A hip belt has to hang from a metal plate beside each hip joint of a worn lifting aid; this part makes the link. Take x forward and y up from the hip's flexion axis, in mm. The plate has M3 threads at (-71, 12), (-61, -28) and (-36, -55), and two nuts, 8.7 across and 2 proud, at (-76, 58) and (-40, 58). The belt's front, 75 wide, starts centred on (53, -1) and runs forward, 37 degrees upward. A round joint cover, radius 38.5 about the axis, lies 4.9 mm outside the plate's inner face. It swings 10 degrees inward about a line at y 44, 25 mm outside that face, where moving stops must be kept clear of clothing. The belt may pull with 270 N. Mud and hosing are normal, and 200 are made a year.

The link must bend with the body, yet pull flat against the plate, so it is a single 2 mm layer of coated fabric, cut flat. The coating binds the yarns, so that the cut edge hardly frays, but it leaves their ends bare to muddy water; the edge is therefore brushed with a flexible sealer.

Its shape is a band with two legs. The band, from y 21 to 66, covers the moving stops. Below it the middle is open, because the joint cover swings in there. At y 21 the cover still clears the fabric by about 0.5 mm; from about y 18 down it would strike. The front corner, at (41, 21), therefore has a radius of only 10 mm, which leaves about 0.4 mm. With 14 mm, as in the rear corner, the fabric would come down that far, and the cover would touch it there.

The rear leg follows the plate down to its lowest screw. Three 3.4 mm holes take M3 screws with washers. The belt's pull passes nearly 50 mm from the middle of the three, so they don't share it evenly: one may take almost all of it, or 270/(3 × 2) = 45 MPa at the hole. Nothing here shows yet that the fabric bears this, so a first wing, screwed down by its three holes, must be pulled at the belt's end to 540 N, twice the load, before the rest are cut. Two 9.5 mm holes let the fabric lie flat round the nuts.

The front leg ends at a slant, so that it overlaps the belt's end by roughly 8 to 25 mm for sewing.

The model, in OpenSCAD:

```openscad
// Belt wing.

$fn = 180;

CLEAR_3 = 3.4;
PLATE_SCREWS = [[-76, 58], [-40, 58]];
BELT_SCREWS = [[-71, 12], [-61, -28], [-36, -55]];
WING_T = 2;
WING_BAND = [21, 66];
WING_OUTLINE = [
    [30, WING_BAND[1], 8], [-88, WING_BAND[1], 10], [-89, 0, 50], [-62, -50, 30],
    [-28, -64, 5], [-24, -48, 5], [-46, -26, 20], [-46, WING_BAND[0], 14],
    [41, WING_BAND[0], 10], [41, -22, 15], [62, -46, 6], [84, -28, 6], [48, 47, 20]
];  // the radius of 10 keeps clear of the swung joint cover

eps = 0.01;

function heading(a, b) = atan2(b[1] - a[1], b[0] - a[0]);

// How far a path turns left at p.
function turn(before, p, after) =
    let (t = heading(p, after) - heading(before, p))
    t - 360 * round(t / 360);

// The points of the arc that rounds the corner p = [x, y, radius].
function corner(before, p, after) =
    let (
        r = p[2],
        t = turn(before, p, after),
        side = sign(t),
        way = heading(before, p),
        leg = r * tan(abs(t) / 2),
        start = [p[0], p[1]] - leg * [cos(way), sin(way)],
        centre = start + side * r * [-sin(way), cos(way)],
        steps = max(2, ceil(abs(t) / 360 * $fn))
    )
    [for (i = [0 : steps])
        let (a = way + t * i / steps)
        centre + side * r * [sin(a), -cos(a)]];

// A flat shape through corners [x, y, radius].
module outline(points) {
    n = len(points);
    polygon([
        for (i = [0 : n - 1])
            each corner(points[(i + n - 1) % n], points[i], points[(i + 1) % n])
    ]);
}

module bore(at, d, depth) {
    translate([at[0], at[1], -eps])
        cylinder(d = d, h = depth + 2 * eps);
}

difference() {
    linear_extrude(height = WING_T)
        outline(WING_OUTLINE);
    for (p = BELT_SCREWS)
        bore(p, CLEAR_3, WING_T);
    for (p = PLATE_SCREWS)
        bore(p, 9.5, WING_T);
}
```
